We need the upright for the four corners of a seabed crawler's welded frame, eight a year. Take the foot of the post as datum.

- The frame is 225 mm high, and the post runs its full height.
- At the foot, two horizontal members butt against adjacent faces: one 20 wide × 25 high, one 20 × 20.
- At the top, two 20 × 20 members butt the same way, flush with the post's top.
- After welding, a bumper rail is bolted up against the foot, and a float that is open below is set on the top.
- All outer faces of the frame must be flush.

The worst load is a tether snag: allow 200 N horizontally along the vehicle, 215 mm above the foot, with no help from the other posts. The frame works in seawater down to 10 m and is not sealed.

The neighbours set a 20 mm square outline and a length of 225 mm. What remains is solid or hollow, and how thick.

I use 6061 square tube with a 2 mm wall, sawn square at both ends. It welds to the other members without brackets, and the saw is the only machine it needs.

The weakest place is just above the lower 20 mm member, beside its weld. The lever there is 195 mm, so the moment is 200 N × 0.195 m = 39 N·m. The tube's section modulus is 787 mm³, which gives 50 MPa. Welding softens 6061 to a yield of roughly 115 MPa, so that is enough.

The ends carry no caps. Water gets in at the top and seeps out past the bumper rail that lies under the foot, so the post never has to resist pressure. There are no holes, as nothing bolts to it.

The model, in CadQuery:

```python
"""Corner post, upright along Z. The origin is at the middle of its length, so the foot is at z = -112.5."""

import cadquery as cq

FRAME_H = 225
BAR = 20
BAR_WALL = 2

result = (
    cq.Workplane("XY")
    .rect(BAR, BAR)
    .rect(BAR - 2 * BAR_WALL, BAR - 2 * BAR_WALL)
    .extrude(FRAME_H / 2, both=True)
)
```
